Spectators see this hand at the end of a running robot's left arm; it stays in one relaxed pose and doesn't grip. With the wrist's middle as datum and the arm hanging, an aluminium bar 22 mm wide and 12.7 mm thick (fore and aft) reaches 32 mm down into the hand, with M4 threads right through its thickness at 10 and 24 mm. The forearm's cover ends at the wrist in an oval of 54 × 56 mm, and the hand should continue it. Up to 1.5 kg may be strapped round the palm 80 mm below the wrist, which gives 37 N when jolted. It runs in rain and is bumped by handlers. One hundred are needed a year.

Curled fingers and a thumb have undercuts from every side, so at a hundred a year the hand is printed in PA12 as one piece. Four fingers of 42 to 55 mm and the thumb are solid, because they take the knocks. The palm is hollow with 3 mm walls, to keep weight off the end of the arm.

Round the bar a solid block remains, with a socket 0.4 mm wider and 0.3 mm thicker than the bar. Sideways the socket takes the strapped load's moment, 37 × 0.08 = 3 N m, by its length. Fore and aft all the play lies in front of the bar, so the two M4 screws from behind take the moment: 37 × 80 / 24 = 123 N at most, if the lower one bears it alone. Their heads sit in deep counterbores on 6 mm of nylon, which this pull presses with only 5.5 MPa.

The socket runs on past the bar's end into the hollow, which is open at the wrist, so loose powder comes out. Rain that seeps in there would not, and about 0.1 litre could stand in the hollow below the bar. So a 4 mm hole runs from the hollow's floor, 78 mm below the wrist, straight down to the gap between the middle two fingers, and drains it when the arm hangs. It lies 7 mm from the centre toward the back of the hand, because in the centre the fingers' roots are only 1.5 mm apart. The top matches the forearm's 54 × 56 oval.

CAD program (CadQuery, mm):

```python
"""Left hand."""

import math
import cadquery as cq

CLEARANCE, COUNTERBORE = 4.5, 7.8  # M4, ISO 273
FOREARM = 220
ULNA, ULNA_Z = (22, 12.7), (-61, -252)
WRIST_SCREWS, GRIP = [(0, -230 + FOREARM), (0, -244 + FOREARM)], 6  # x, z; the thickness they pass before the thread
PALM = [(-100, 11, -41, 40, 0.75), (-80, 16, -45, 43, 0.72), (-45, 21, -44, 42, 0.66), (-18, 25, -33, 34, 0.58), (0, 27, -28, 28, 0.56)]  # from the wrist
FINGERS = [(29, 48), (10, 55), (-10, 52), (-29, 42)]  # y, length
FINGER_R, FINGER_CURL = 10.5, 28
THUMB = [(-118, -15, 67, 4), (-110, -14, 66, 10), (-80, -10, 59, 12), (-50, -6, 42, 16), (-22, -2, 16, 14)]  # z, x, y, radius
DRAIN = (4, 7)  # diameter, from the middle toward the back of the hand


def block(xs, ys, zs):
    corner = (xs[0], ys[0], zs[0])
    return cq.Workplane("XY", origin=corner).box(*(b - a for a, b in (xs, ys, zs)), centered=False)


def section(z, x0, x1, y0, y1, fullness, mid):
    """A closed curve at height z. Fullness 0.55 is an ellipse, 1 nearly a rectangle."""
    x, half, edges = (x0 + x1) / 2, (x1 - x0) / 2, []
    for s, y in ((1, y1), (-1, y0)):
        points = [cq.Vector(x + s * half, mid, z), cq.Vector(x, y, z), cq.Vector(x - s * half, mid, z)]
        rise = cq.Vector(0, 3 * fullness * (y - mid), 0)
        run = cq.Vector(-3 * s * fullness * half, 0, 0)
        edges.append(cq.Edge.makeSpline(points, tangents=[rise, run, -rise], parameters=[0.0, 1.0, 2.0], scale=False))
    return cq.Wire.assembleEdges(edges)


def even(rows, step):
    """Rows at even steps, on curves that pass through the given ones and never overshoot them."""
    steps = [math.hypot(b[0] - a[0], max(abs(v - u) for u, v in zip(a[1:5], b[1:5]))) for a, b in zip(rows, rows[1:])]
    rates = [[(v - u) / h for u, v in zip(a, b)] for a, b, h in zip(rows, rows[1:], steps)]
    slopes = [rates[0], *([2 * p * q / (p + q) if p * q > 0 else 0 for p, q in zip(a, b)] for a, b in zip(rates, rates[1:])), rates[-1]]
    out, count = [], max(round(sum(steps) / step), 8)
    for i in range(count + 1):
        s, k = i * sum(steps) / count, 0
        while k < len(steps) - 1 and s > steps[k]:
            s, k = s - steps[k], k + 1
        t, h = s / steps[k], steps[k]
        out.append([(1 + 2 * t) * (1 - t) ** 2 * a + t * (1 - t) ** 2 * h * p + t * t * (3 - 2 * t) * b + t * t * (t - 1) * h * q for a, b, p, q in zip(rows[k], rows[k + 1], slopes[k], slopes[k + 1])])
    return out


def sculpted(rows, wall=0, step=12):
    """A smooth solid through rows (z, x0, x1, y0, y1, fullness), or the room that lies a wall inside it."""
    rows = even([(*r, (r[3] + r[4]) / 2) for r in rows], step)
    sections = []
    for k, row in enumerate(rows):
        a, b = rows[max(k - 1, 0)], rows[min(k + 1, len(rows) - 1)]
        sides = [row[i] + wall * math.hypot(1, (b[i] - a[i]) / (b[0] - a[0])) * (1 if i % 2 else -1) for i in range(1, 5)]
        past = 0.05 * wall * ((k == len(rows) - 1) - (k == 0))
        sections.append(section(row[0] + past, *sides, *row[5:]))
    return cq.Workplane(obj=cq.Solid.makeLoft(sections))


def make_right_hand():
    """A fixed, relaxed hand, about the middle of its wrist."""
    knuckle = PALM[0][0]
    rows = [(z, -w, w, back, front, full) for z, w, back, front, full in PALM]
    w = ULNA[0] / 2 + 3
    hollow = (
        sculpted(rows, 3)
        .cut(block((-60, 60), (-60, 60), (knuckle - 10, knuckle + 22)))
        .cut(block((-w, w), (-60, ULNA[1] / 2 + 4), (ULNA_Z[1] + FOREARM - 2, 1)))
    )

    hand = sculpted(rows)
    for y, length in FINGERS:
        finger = []
        for t, r in [(1, 0.35), (0.92, 0.8), (0.5, 0.9), (0, 0.92), (-0.25, 0.9)]:  # along the finger, thickness
            x = -FINGER_CURL * max(t, 0) ** 2
            finger.append((knuckle - t * length, x - r * FINGER_R, x + r * FINGER_R, y - r * FINGER_R * 0.96, y + r * FINGER_R * 0.96, 0.6))
        hand = hand.union(sculpted(finger))
    hand = hand.union(sculpted([(z, x - r, x + r, y - r, y + r, 0.56) for z, x, y, r in THUMB]))
    hand = hand.cut(hollow)

    w = ULNA[0] / 2 + 0.2
    hand = hand.cut(block((-w, w), (-ULNA[1] / 2, ULNA[1] / 2 + 0.3), (ULNA_Z[1] + FOREARM - 30, 1)))

    seat = -ULNA[1] / 2 - 6
    clearance = cq.Workplane("XZ", origin=(0, seat + GRIP + 0.5, 0)).pushPoints(WRIST_SCREWS).circle(CLEARANCE / 2).extrude(GRIP + 1)
    counterbores = cq.Workplane("XZ", origin=(0, seat, 0)).pushPoints(WRIST_SCREWS).circle(COUNTERBORE / 2).extrude(40)
    hand = hand.cut(clearance).cut(counterbores)

    # from the hollow's floor to the gap between the middle two fingers
    drain = cq.Workplane("XY", origin=(DRAIN[1], 0, knuckle + 23)).circle(DRAIN[0] / 2).extrude(-24)
    return hand.cut(drain)


result = make_right_hand().mirror("YZ")
```
